A swinging arm with a control desk stands on this upright, which takes the arm's moment of up to 5 kN m, from any direction, down to the floor. It is welded between a foot plate whose top is 25 mm above the floor and a head plate whose underside is at 2,560 mm. It passes through an opening in the top of a sheet housing, 2,290 mm above the floor, 124 mm wide and 122 mm deep from the housing's back panel. That panel lies against the upright and is screwed to it with M8 at 400 and 2,000 mm above the floor, 30 mm either side of the middle, and an M8 earth stud sits at 150 mm. Three leads up to 12 mm thick enter from the front near 1.5 m and leave at the top. The need is 12 a year.

The moment can come from any side and the leads must run inside, so a square tube suits: 120 x 120 x 8 mm, S355, sawn to 2,535 mm, drilled and painted. Without load it leaves 2 mm to an opening of 124 x 122 mm at each side and in front.

Stiffness matters more than strength, because a leaning column lets the desk droop. At 5 kN m the tube bends by 5 x 10⁶ x 2,535 / (210,000 x 7.0 x 10⁶) = 0.009 rad at its top. At the housing's opening, 2,265 mm above the foot plate, it moves 5 x 10⁶ x 2,265² / (2 x 210,000 x 7.0 x 10⁶) = 8.7 mm. That is 6.7 mm more than the gap, so in that opening the tube would push on the housing, and even a solid 120 mm bar would move 8.7 x 7.0 / 17.3 = 3.5 mm. A larger opening alone does not cure this: the back panel bears on the housing's rear edges, and the sheet hood that is bolted to the head plate is also screwed to the housing's top. The housing's designer is therefore asked for an opening 144 mm wide and 132 mm deep, which leaves 12 mm at each side and in front, and for rear edges that end 12 mm short of the panel. The 3.3 mm beyond the tube's own bend is room for the give of the foot plate and its anchors. The hood's designer is asked to hang the hood and its cover plates on the head plate alone, 5 mm clear of the housing's top and not screwed to it, as the hood's feet reach 300 mm out and dip by 0.009 x 300 = 2.7 mm. Soft seals close both gaps. The tube itself needs no change for this, but it depends on both. The nominal stress stays under 65 MPa, even at the lead holes with the moment along a diagonal.

Those holes are 24 mm wide, at 1,500, 1,560 and 1,620 mm, one above the other in the middle of the front wall. Each lead has its own, and the corners stay whole. The 8 mm wall takes the M8 threads for panel and earth stud directly, so no nuts are needed inside.

CAD program (CadQuery, mm):

```python
"""Post column."""

import cadquery as cq

HEAVY = 5
POST_TOP = 2585
COLUMN = 120
COLUMN_WALL = 8
COLUMN_FOOT = 25
COLUMN_CAP = 20
BACK_SCREWS = [(x, z) for x in (-30, 30) for z in (400, 2000)]
EARTH_STUD = (0, 150)
COLUMN_WAYS = (1500, 1560, 1620)

CAP_Z = POST_TOP - HEAVY - COLUMN_CAP


def rounded(width, radius):
    """A square bar with rounded corners, from the column's foot to its cap."""
    return (
        cq.Workplane("XY", origin=(0, 0, COLUMN_FOOT))
        .rect(width, width)
        .extrude(CAP_Z - COLUMN_FOOT)
        .edges("|Z")
        .fillet(radius)
    )


def make_post_column():
    """Takes the arm's moment down to the floor"""
    bore = COLUMN - 2 * COLUMN_WALL
    column = rounded(COLUMN, 2 * COLUMN_WALL).cut(rounded(bore, COLUMN_WALL))

    # A tapped hole is drawn at its thread's diameter.
    back_holes = (
        cq.Workplane("XZ", origin=(0, COLUMN / 2, 0))
        .pushPoints([*BACK_SCREWS, EARTH_STUD])
        .circle(8 / 2)
        .extrude(COLUMN_WALL)
    )
    front_holes = (
        cq.Workplane("XZ", origin=(0, -COLUMN / 2, 0))
        .pushPoints([(0, z) for z in COLUMN_WAYS])
        .circle(24 / 2)
        .extrude(-COLUMN_WALL)
    )
    return column.cut(back_holes).cut(front_holes)


result = make_post_column()
```
